Design the socket that holds a serological pipette (top 4.5 to 9 mm) in a pipette controller's nose and joins it airtight to a filter, at 0.3 bar either way and against a 3 N pull after a 15 N push; 30,000 are needed a year, and each must survive steam at 121 °C and drain after rinsing. Measured from the pipette's entry face, the nose cone takes a body 15 mm across at 0 and 17.5 mm at 48 mm, where a ledge opens into a seat 20 mm across that ends at 52 mm against the filter's disc, with clearance already allowed in the cone. The customary pipette bore is 9.3 mm at 0 and 4.3 mm at 22 mm, and the filter's male luer spigot enters on the axis from 52 mm, 7.5 mm long, 3.925 to 3.99 mm at its tip, with a 6% taper.

One bore has to grip tops that differ by a factor of two, so I line a cone with 15 ring ribs at 2 mm pitch. Each top stretches the few ribs just smaller than itself. The cone is flatter for the first 10 mm, to seat wide pipettes deeper, and nearly parallel behind 22 mm, so that thin ones meet several ribs. Rounded grooves, 0.07 to 0.12 mm deep behind the crests, take displaced rubber without catching the rim.

The filter socket keeps the 6% taper but is 3.8 mm at its mouth, so the spigot stretches it by 15 to 19%, well beyond moulding scatter.

Silicone of 50 Shore A stands the steam. It is injected as a liquid into a hot mould that parts at the flange, clear of every sealing face. The bore is narrowest, 3.3 mm, at 44 mm, where two core pins meet and draw apart. The rib backs are low enough to strip off the pin with about 6% stretch.

The part in build123d (millimetres):

```python
"""Adaptor. Axis along z, mouth on z = 0."""

from itertools import pairwise
from math import radians, tan
from build123d import *

LENGTH = 52
NOSE_D = 15
NOSE_R = 0.8
ROOT_D = 17.5  # under the flange
ROOT_R = 0.3
FLANGE_D = 20
FLANGE_L = 4
FLANGE_DRAFT = 1
EDGE_R = 0.5
SLEEVE_L = LENGTH - FLANGE_L
BACK_D = FLANGE_D - 2 * FLANGE_L * tan(radians(FLANGE_DRAFT))
LUER_TAPER = 0.06
SOCKET_D = 3.8
SOCKET_L = 8
THROAT_D = SOCKET_D - LUER_TAPER * SOCKET_L
THROAT_Z = LENGTH - SOCKET_L
MOUTH_D = 9.3
GAUGE_D = 4.3
GAUGE_Z = 22
KNEE_D = 7.7  # up to here the cone is flatter, so that wide, heavy pipettes seat deep
KNEE_Z = 10
CONE = [(0, MOUTH_D), (KNEE_Z, KNEE_D), (GAUGE_Z, GAUGE_D), (THROAT_Z, THROAT_D)]
RIBS = 15
RIB_PITCH = 2
FIRST_RIB = 6  # end of the smooth lead-in
RIB_BACK = 0.4
RIB_R = 0.5
GROOVE_DEPTH = 0.15  # shallow, so that a pipette's rim rides on to the next rib
RIBS_Z = [FIRST_RIB + i * RIB_PITCH for i in range(RIBS)]


def on_cone(z, out=0):
    """Radius and depth of the cone at z, or of a point so much further out."""
    (z0, d0), (z1, d1) = next(pair for pair in pairwise(CONE) if z <= pair[1][0])
    return (d0 + (d1 - d0) * (z - z0) / (z1 - z0)) / 2 + out, z


with BuildPart() as adaptor:
    # Tapered sleeve and flange
    with BuildSketch(Plane.XZ) as outside:
        Polygon((0, 0), (NOSE_D / 2, 0), (ROOT_D / 2, SLEEVE_L), (FLANGE_D / 2, SLEEVE_L),
                (BACK_D / 2, LENGTH), (0, LENGTH), align=None)
        fillet(outside.vertices().sort_by(Axis.X)[-2:], EDGE_R)
        fillet(outside.vertices().sort_by_distance((ROOT_D / 2, SLEEVE_L))[0], ROOT_R)
        fillet(outside.vertices().sort_by_distance((NOSE_D / 2, 0))[0], NOSE_R)
    revolve(axis=Axis.Z)

    # Ribbed pipette cone, air passage and filter socket
    with BuildSketch(Plane.XZ) as bore:
        ribs = [point for z in RIBS_Z for point in (on_cone(z), on_cone(z + RIB_BACK, GROOVE_DEPTH))]
        run_out = RIBS_Z[-1] + RIB_PITCH
        Polygon((0, 0), on_cone(0), *ribs, on_cone(run_out), on_cone(THROAT_Z),
                (SOCKET_D / 2, LENGTH), (0, LENGTH), align=None)
        fillet(bore.vertices().filter_by_position(Axis.Y, FIRST_RIB, run_out), RIB_R)
    revolve(axis=Axis.Z, mode=Mode.SUBTRACT)

    # Lead-ins at both ends
    ends = adaptor.faces().filter_by(Plane.XY).sort_by(Axis.Z)
    fillet([end.inner_wires()[0].edge() for end in (ends.first, ends.last)], EDGE_R)

result = adaptor.part
```
